Driven by air at up to 8 bar from either side, this part moves 15 mm in a 90 mm bore and sets both ends of a gripper's stroke. Measured from the mounting face, the cover below is at 6, with a recess 26 mm across and 2.5 mm deep, and near its edge a ring of 86 mm bore that stands up to 7.5. Air for the upstroke comes in over this ring, from a slanted 3 mm hole in the bore's side that reaches up to 9.9 and must stay open. The roof above is at 35.5, steps down to 31 inside 62 mm diameter, and ends in a 31 mm boss at 26. A 19.96 mm rod comes through the boss; its end is at 9.5 in the low position, with an M8 thread, an 8.5 × 1.5 mm O-ring sunk in its face round the thread, and a 2.2 mm pin hole at radius 7.75. The rod may stand in any of three positions, 120° apart, with the pin hole at 90°, 210° or 330°. Magnetic switches outside the bore, at 168°, must sense both ends of the stroke. Side load at the rim reaches 3.6 kN, and no metal may rub on the aluminium bore. 600 a year.

The stroke has to fit under a stepped roof, so the piston is a dish: rim at 20, floor at 15.5 and hub at 11 when down. The hub lands on the boss after exactly 15 mm, while 0.5 mm of air remains under the rest of the roof. Below, a 40 mm pad, 0.7 mm high, lands on the cover.

I turn it from 7075-T6 and anodise it. Its 89.5 mm rim stays off the bore: a 4 mm wide acetal ring takes the side load, at 3,600 / (90 × 4) = 10 MPa, and an X-ring in a 3 mm groove seals.

The rod sits in a 20 mm seat, 1.5 mm deep, held by a countersunk M8 bolt whose head lies in a short nave within the cover's recess. A pin fixes the angle. Three magnet pockets at radius 37, 120° apart, put one at the switches whichever way the rod stands.

The model, in build123d:

```python
"""Piston."""

import math
from build123d import *

M2_5 = 2.5
M3 = 3
M4 = 4
M5 = 5
M8 = 8
M10 = 10
CLEAR_D = {M2_5: 2.7, M3: 3.2, M4: 4.5, M5: 5.5, M8: 8.4, M10: 10.5}
LEAD_IN = 0.3
JAW_ANGLES = (90, 210, 330)
JOINT_Z = 6  # bottom cover to housing
BORE_D = 90
PISTON_STROKE = 15
BORE_TOP_Z = 35.5
ROOF_D = 62  # inside this the roof steps down to ROOF_Z
ROOF_Z = 31
BOSS_D = 31  # holds the rod's seal and bush, and stops the piston
BOSS_Z = 26
BOSS_CHAMFER = 1.5
BUSH_BORE = 20
HOOK_ANGLES = (0, 120, 240)
ROD_END_Z = 9.5
PISTON_D = BORE_D - 0.5  # only its guide ring and its seal touch the bore
AIR_GAP = 0.5  # under the roof, when the hub has landed on the boss
HUB_Z = BOSS_Z - PISTON_STROKE
DISH_Z = ROOF_Z - PISTON_STROKE - AIR_GAP
PISTON_TOP_Z = BORE_TOP_Z - PISTON_STROKE - AIR_GAP
ROD_SEAT_D = BUSH_BORE
PAD_D = 40  # end stop on the bottom cover
PAD_H = 0.7
SKIRT_D = 84
RIM_Z = 10.3
GUIDE_RING = (BORE_D - 0.1, 1.5, 4)  # outside diameter as fitted, thickness, width
GUIDE_RING_Z = 13.35
GUIDE_GROOVE_D = GUIDE_RING[0] - 2 * GUIDE_RING[1]
GUIDE_GROOVE_W = 4.1
PISTON_SEAL_Z = 17.7
PISTON_GROOVE_D = 85.3
PISTON_GROOVE_W = 3
NAVE_D = 21  # under the hub, round the bolt's head
NAVE_Z = 3.8
NAVE_FOOT_D = NAVE_D + 2 * (JOINT_Z - NAVE_Z)
BOLT_SINK_D = 18.3
PIN_R = 7.75
PIN_SEAT_D = 2.05
PIN_SEAT_DEPTH = 2
MAGNET_POCKET_D = 8.2
MAGNET_Z = 8.5  # the pockets' floor
MAGNET_R = 37
REED_ANGLE = 168
MAGNET_ANGLES = [REED_ANGLE + a for a in HOOK_ANGLES]


def polar(r, angle, across=0):
    """The point r along a direction and across to the left of it."""
    c, s = math.cos(math.radians(angle)), math.sin(math.radians(angle))
    return r * c - across * s, r * s + across * c


def on_top(r, angle, z, across=0):
    return Location((*polar(r, angle, across), z), (0, 0, angle))


def on_bottom(r, angle, z, across=0):
    return on_top(r, angle, z, across) * Rot(180, 0, 0)


rim, well = PISTON_D / 2, BOSS_D / 2 + AIR_GAP
with BuildPart() as piston:
    # A dish that takes the boss and the step of the roof; the rod's seat is in its hub
    with BuildSketch(Plane.XZ):
        Polygon(
            (0, NAVE_Z), (NAVE_D / 2, NAVE_Z), (NAVE_FOOT_D / 2, JOINT_Z), (PAD_D / 2, JOINT_Z), (PAD_D / 2, JOINT_Z + PAD_H),
            (SKIRT_D / 2, JOINT_Z + PAD_H), (SKIRT_D / 2, RIM_Z), (rim, RIM_Z), (rim, PISTON_TOP_Z - LEAD_IN), (rim - LEAD_IN, PISTON_TOP_Z),
            (ROOF_D / 2 + AIR_GAP, PISTON_TOP_Z), (ROOF_D / 2 + AIR_GAP, DISH_Z), (well, DISH_Z), (well, HUB_Z + BOSS_CHAMFER), (well - BOSS_CHAMFER, HUB_Z),
            (ROD_SEAT_D / 2 + LEAD_IN, HUB_Z), (ROD_SEAT_D / 2, HUB_Z - LEAD_IN), (ROD_SEAT_D / 2, ROD_END_Z), (0, ROD_END_Z), align=None)
        for root_d, width, z in ((GUIDE_GROOVE_D, GUIDE_GROOVE_W, GUIDE_RING_Z), (PISTON_GROOVE_D, PISTON_GROOVE_W, PISTON_SEAL_Z)):
            with Locations((root_d / 2, z)):
                Rectangle(BORE_D - root_d, width, align=(Align.MIN, Align.CENTER), mode=Mode.SUBTRACT)
    revolve(axis=Axis.Z)
    with Locations(on_bottom(0, 0, NAVE_Z)):
        CounterSinkHole(CLEAR_D[M8] / 2, BOLT_SINK_D / 2, counter_sink_angle=90)
    with Locations([on_top(MAGNET_R, a, PISTON_TOP_Z) for a in MAGNET_ANGLES]):
        Hole(MAGNET_POCKET_D / 2, PISTON_TOP_Z - MAGNET_Z)
    with Locations(on_top(PIN_R, JAW_ANGLES[0], ROD_END_Z)):
        Hole(PIN_SEAT_D / 2, PIN_SEAT_DEPTH)

result = piston.part
```
